We need 50,000 wheels a year with which the thumb sets a hand pipette's volume, turning a hollow 8 mm stainless screw with up to 50 N·mm and travelling along with it. Heights count from the wheel's lower face, which at zero volume meets a fixed collar, 8.7 mm inside and 11.3 mm outside, with up to 60 N: the screw ends at 6 mm, and above it an M10 × 0.75 calibration screw, 8.5 mm long, must be able to shift 1.5 mm either way from mid-setting, braked by a rubber ring of 1.5 mm cord on a 7.7 mm seat centred 6 mm above its foot. The setting is held by a second rubber ring, 14 mm in bore and 2.5 mm thick, that rubs on lands 18.7 mm across in the handle; damp fingers and 70% ethanol reach the wheel. While the calibration screw is turned, a pin key holds the wheel by two holes in its upper face, 1.2 mm wide, 1.8 mm deep and 13.4 mm apart between centres.

Damp fingers and ethanol point to acetal, which hardly swells in either. The wheel is moulded over the screw's end, so the two turn as one without a fastener.

Its height is a sum: 6 mm of grip on the screw, 1.5 mm of adjustment and the 8.5 mm calibration screw make 16 mm. The M10 thread runs from 6 to 11 mm. Above it the bore is a plain 10.2 mm, so the brake ring is squeezed to 1.25 mm, or 17%, and never rubs on a thread.

The friction ring sits at mid-height in a groove 14.3 mm across its floor. The gap to the lands is (18.7 − 14.3) / 2 = 2.2 mm, a squeeze of 12%, and 3.2 mm of width lets the rubber spread. The wheel itself is 17.6 mm across and clears the lands by 0.55 mm.

A ring-shaped recess 4.5 mm deep thins the lower half. It starts at 11.4 mm across, so the stop collar still meets solid plastic, at 60 / 40 = 1.5 MPa. Two bands with 48 grooves, 0.4 mm deep, give the thumb its hold.

The part in FreeCAD (millimetres):

```python
"""Thumbwheel."""

import math

import FreeCAD as App
import Part
from FreeCAD import Vector

WHEEL_D = 17.6
WHEEL_H = 16
WHEEL_EDGE = 0.8
KNURLS = 48
KNURL_DEPTH = 0.4
FRICTION_SEAT_D, FRICTION_GROOVE_W = 14.3, 3.2  # its ring is squeezed 12% at every setting
WHEEL_GROOVE = [(WHEEL_H + way * FRICTION_GROOVE_W) / 2 for way in (-1, 1)]
SCREW_D = 8
SCREW_GRIP = 6
CAL_D = 10
CAL_GROOVE = (5, 7)
BRAKE_BORE = 10.2
BRAKE_Z = SCREW_GRIP + CAL_GROOVE[0]
TOOL_HOLE_D = 1.2
TOOL_HOLE_L = 1.8
TOOL_RING_R = 6.7


def revolved(*points):
    """A solid turned about Z from (radius, z) corners."""
    corners = [Vector(r, 0, z) for r, z in points]
    face = Part.Face(Part.makePolygon(corners + corners[:1]))
    return face.revolve(Vector(0, 0, 0), Vector(0, 0, 1), 360)


r, groove_r, edge, brake = WHEEL_D / 2, FRICTION_SEAT_D / 2, WHEEL_EDGE, BRAKE_BORE / 2
lower, upper = WHEEL_GROOVE
bore = [(brake + 0.3, WHEEL_H), (brake, WHEEL_H - 0.5), (brake, BRAKE_Z), (CAL_D / 2, BRAKE_Z), (CAL_D / 2, SCREW_GRIP), (SCREW_D / 2, SCREW_GRIP)]

knurl = []
for k in range(3 * KNURLS):
    radius = r - KNURL_DEPTH * (k % 3 == 2)
    angle = 2 * math.pi / KNURLS * (k // 3 + (-0.2, 0.2, 0.5)[k % 3])
    knurl.append(Vector(radius * math.cos(angle), radius * math.sin(angle), 0))
wheel = Part.Face(Part.makePolygon(knurl + knurl[:1])).extrude(Vector(0, 0, WHEEL_H))

wheel = wheel.common(revolved((SCREW_D / 2, 0), (r - edge, 0), (r + edge, 2 * edge), (r + edge, lower), (groove_r, lower), (groove_r, upper), (r + edge, upper),
                              (r + edge, WHEEL_H - 2 * edge), (r - edge, WHEEL_H), *bore))
wheel = wheel.cut(revolved((5.7, 0), (7, 0), (6.9, 4.5), (5.8, 4.5)))  # cored from below
for x in (TOOL_RING_R, -TOOL_RING_R):
    wheel = wheel.cut(Part.makeCylinder(TOOL_HOLE_D / 2, TOOL_HOLE_L, Vector(x, 0, WHEEL_H - TOOL_HOLE_L)))

result = wheel
Part.show(result)
```
